- Holds the upper deck of an indoor robot over the lower one; four share the work.
- Mates at both ends with a flat 12 mm deck frame. The frames' facing surfaces are 83 mm apart.
- Each frame has a 6.6 hole on the post's axis, countersunk on its far side. An M6 x 25 countersunk screw comes through and stands 13 past the frame.
- Sheet edges stand 9 mm from the axis on two opposite sides.
- Worst load: 380 N of pull, when the robot is lifted by one handle on the upper deck. In use, a share of 20 kg of payload presses on it.
- The upper screw is undone for service.
- Dry indoor air.
- 120 a year.

The post is a plain spacer in tension, so I make it from round bar: 16 mm 6061-T6, sawn, then faced, chamfered and tapped at each end on the lathe. The length of 83 is the one that matters, since four posts set the deck level, and facing gives it.

A 16 mm diameter leaves 1 mm to the sheet edges at 9. Beside the M6 thread there are still 173 mm² of metal, so 380 N makes only 2.2 MPa.

The screws reach 13 deep. I tap 16, and let the core drill run 3 further so that the tap has room for chips. About 42 mm in the middle stays solid. Both ends are the same, so the post can't go in the wrong way up. The 0.5 chamfers take off the burr, so the ends seat flat on the frames.

The part in CadQuery (millimetres):

```python
"""Deck post."""

import math
import cadquery as cq

SHEET = 2
FRAME = 12  # thickness of each deck frame
Z_DECK = 260
Z_TOP = 355
Z_TOP_FRAME = Z_TOP - SHEET - FRAME
DECK_POST_D = 16
DECK_POST_THREAD = 16
DECK_POST_H = Z_TOP_FRAME - Z_DECK + SHEET
PITCH = {3: 0.5, 4: 0.7, 5: 0.8, 6: 1, 12: 1.75}


def tapped(d, depth):
    """A tapped hole down from the origin, with the drill's point; the core runs on beyond the thread."""
    r, end = (d - PITCH[d]) / 2, depth + math.ceil(3 * PITCH[d])
    tip = end + r / math.tan(math.radians(59))
    return (
        cq.Workplane("XZ")
        .polyline([(0, 0), (d / 2, 0), (d / 2, -depth), (r, -depth), (r, -end), (0, -tip)])
        .close()
        .revolve(360, (0, 0, 0), (0, 1, 0))
    )


top_hole = tapped(6, DECK_POST_THREAD).translate((0, 0, DECK_POST_H))
bottom_hole = top_hole.mirror("XY", (0, 0, DECK_POST_H / 2))

result = (
    cq.Workplane("XY")
    .circle(DECK_POST_D / 2)
    .extrude(DECK_POST_H)
    .edges("%CIRCLE")
    .chamfer(0.5)
    .cut(top_hole)
    .cut(bottom_hole)
)
```
